If a rope of the hanging standing plate breaks, something has to catch the plate before it strikes the drive's link pins, 10 mm below. Four posts do this, each topped with a bought rubber pad.

From the top of the base plate as datum, the underside of the plate's carrier hangs at 87 mm. It should fall 5 mm at rest before it lands. The pad is 40 mm across and 10 mm thick, with an M8 stud 13 mm long. The base plate is 10 mm thick and has an M8 thread right through it for each post.

A post takes 1.5 kN, arriving as a shock. It is fitted from above with hand tools, indoors. Make 40 a year.

The height follows from the stack: 87 mm less 5 mm of fall and 10 mm of pad leaves 72 mm. The diameter is the pad's own 40 mm, so the rubber is backed over its whole face.

That is far more section than the load needs. Ten times 1.5 kN on the 1,017 mm² left at the cross hole is 15 MPa, so aluminium 6061 does, turned from bar in one piece with its M8 stud. The stud is 10 mm long and ends level with the underside of the base plate. Its relief lets the broad shoulder pull down flat.

The top has an M8 thread 16 mm deep for the pad's 13 mm stud. A smooth round post gives a spanner nothing to hold, so a 6 mm hole runs across it at a third of its height for a tommy bar.

The model, in build123d:

```python
"""Catch post."""

from build123d import *

PITCH = {3: 0.5, 4: 0.7, 5: 0.8, 6: 1, 8: 1.25, 10: 1.5}
LEAD_IN = 0.5
FOOT_H = 6
BASE_T = 10
BASE_TOP = FOOT_H + BASE_T
BED_CUT = 1
BED_Z = BASE_TOP - BED_CUT
CATCH_D = 40
CATCH_STUD = 10
CATCH_THREAD = 16
PAD_H = 10
CATCH_GAP = 5  # under the carrier, in case a rope fails; the link pins lie as much again lower
TOMMY_D = 6
RAIL_H = 29
GROOVE_DEPTH = 3
RAIL_TOP = BED_Z + RAIL_H
GUIDE_Z = RAIL_TOP - GROOVE_DEPTH
BLOCK_TOP = 24
SLIDER_T = 8
SLIDER_Z = GUIDE_Z + BLOCK_TOP
BOSS_H = 3
EYE_W = 14
LINK_Z = SLIDER_Z + SLIDER_T + BOSS_H + EYE_W / 2
COLLAR_H = 10
CARRIER_Z = LINK_Z + EYE_W / 2 + BOSS_H + COLLAR_H
CATCH_H = CARRIER_Z - CATCH_GAP - PAD_H - BASE_TOP
DOWN = (Align.CENTER, Align.CENTER, Align.MAX)
CUT = Mode.SUBTRACT


def holes(plane, spots, d, depth):
    """Holes that enter at the plane and run against its normal."""
    with Locations(plane), Locations(*spots):
        Cylinder(d / 2, depth, align=DOWN, mode=CUT)


def tapped(plane, spots, d, depth, pitch=None):
    """Blind threads, drilled three pitches deeper."""
    pitch = pitch or PITCH[d]
    holes(plane, spots, d, depth)
    holes(plane, spots, d - pitch, depth + 3 * pitch)


def level(z):
    return Plane.XY.offset(z)


def rounded(corners, plane=Plane.XY):
    """A face from corners (x, y) or (x, y, radius)."""
    with BuildSketch(plane) as sketch:
        Polygon(*[c[:2] for c in corners], align=None)
        for c in corners:
            if len(c) > 2:
                fillet(sketch.vertices().sort_by_distance((c[0], c[1], 0))[0], c[2])
    return sketch.sketch


def half_section(corners):
    """The face that a turned piece is revolved from: (radius, z)."""
    return rounded(corners, Plane.XZ)


def stud(d, pitch, length, relief=None, top=0):
    """Corners of a threaded stud from its tip at z = -length to its relief under the shoulder at z = top."""
    core, end = d / 2 - 0.75 * pitch, top - (relief or 2 * pitch)
    return [(core, -length), (d / 2, -length + 0.75 * pitch), (d / 2, end), (core, end), (core, top)]


r = CATCH_D / 2
with BuildPart() as post:
    revolve(half_section([(0, -CATCH_STUD), *stud(8, PITCH[8], CATCH_STUD), (r - LEAD_IN, 0), (r, LEAD_IN), (r, CATCH_H - LEAD_IN), (r - LEAD_IN, CATCH_H), (0, CATCH_H)]), Axis.Z)
    tapped(level(CATCH_H), [(0, 0)], 8, CATCH_THREAD)
    holes(Plane.YZ.offset(r), [(0, CATCH_H / 3)], TOMMY_D, CATCH_D)  # for a tommy bar

result = post.part
```
